At the lower end of an actuator a 4 mm lead screw leaves the housing. The part that closes this end also guides the screw and takes its pull; 400 a year.

Our datum is the rim of the barrel above, which is 16 mm outside and has an internal M14 × 0.5 thread, 5 mm long in a bore 6.5 mm deep. Inside turns a coupler of 10 mm diameter, ending 4.5 mm below the rim. Under it stands a thrust ball bearing, 10 mm across and 4 mm high, with 0.15 mm of end play. The bearing wants 0.5 mm of free room around it, because a brass bush does the guiding. That bush has a 6.03 mm press shank, 4.85 mm long, and a flange 9 mm across and 1 mm thick on which the bearing stands.

When the motor stalls, the screw pulls down on the bearing with 242 N. The end is exposed to dust and damp.

I add up the stack from the rim: 4.5 mm to the coupler's end, 4 mm of bearing, 0.15 mm of play and a 1 mm flange put the inner floor 9.65 mm down. From there a 6 mm hole holds the bush's whole 4.85 mm shank, so the part ends 14.5 mm below the rim.

The bore above the floor is 11 mm, which gives the 10 mm bearing its 0.5 mm all round. A 5 mm spigot carries the M14 × 0.5 thread. Its thinnest wall, at the relief behind the thread, is 1.15 mm: 242 N over about 44 mm² is 5.5 MPa.

Outside it starts at the barrel's 16 mm, tapers to 13.6 mm and then rounds in to 8 mm at the tip, where only the bush needs a wall round it. Everything is round about one axis, so it is a lathe job in 6061-T6, anodised against damp.

The part in CadQuery (millimetres):

```python
"""Nose. z points up along the screw; z = 0 lies 46.5 mm above the barrel's rim."""

import cadquery as cq

LEAD_IN = 0.3
NOSE_SEAM = -46.5
NOSE_TIP = -61
NOSE_D = 16
NOSE_WAIST_D = 13.6
NOSE_WAIST_Z = -57.5
NOSE_TIP_D = 8
NOSE_THREAD_D = 14
SPIGOT_L = 5
RELIEF_W = 1.5
RELIEF_DEPTH = 0.35
SEAM_CHAMFER = 0.1
MOTOR_Z = -31.5
BULKHEAD_T = 3.5
UPPER_H = 4.5
LOWER_D = 10
LOWER_H = 4
BEARING_FLOAT = 0.5  # round the housing washers: the bush in the nose takes the side load
BEARING_END_PLAY = 0.15
SCREW_BUSH_D = 6
SCREW_BUSH_FLANGE_T = 1
COUPLER_L = 11.5
UPPER_BEARING_TOP = MOTOR_Z - BULKHEAD_T
LOWER_ROOM_D = LOWER_D + 2 * BEARING_FLOAT
COUPLER_TOP = UPPER_BEARING_TOP - UPPER_H
COUPLER_BOTTOM = COUPLER_TOP - COUPLER_L
SCREW_BUSH_TOP = COUPLER_BOTTOM - LOWER_H - BEARING_END_PLAY
NOSE_FLOOR = SCREW_BUSH_TOP - SCREW_BUSH_FLANGE_T


def nose_section():
    spigot, relief, seat, room = NOSE_THREAD_D / 2, NOSE_THREAD_D / 2 - RELIEF_DEPTH, SCREW_BUSH_D / 2, LOWER_ROOM_D / 2
    top = NOSE_SEAM + SPIGOT_L
    wall = [(NOSE_TIP_D / 2, NOSE_TIP), (seat, NOSE_TIP), (seat, NOSE_FLOOR - LEAD_IN), (seat + LEAD_IN, NOSE_FLOOR), (room, NOSE_FLOOR),
            (room, top - LEAD_IN), (room + LEAD_IN, top), (spigot - LEAD_IN, top), (spigot, top - LEAD_IN),
            (spigot, NOSE_SEAM + RELIEF_W), (relief, NOSE_SEAM + RELIEF_W), (relief, NOSE_SEAM), (NOSE_D / 2 - SEAM_CHAMFER, NOSE_SEAM),
            (NOSE_D / 2, NOSE_SEAM - SEAM_CHAMFER), (NOSE_WAIST_D / 2, NOSE_WAIST_Z)]
    return cq.Workplane("XZ").polyline(wall).tangentArcPoint(wall[0], relative=False).close()


nose = nose_section().revolve(360, (0, 0, 0), (0, 1, 0))

result = nose
```
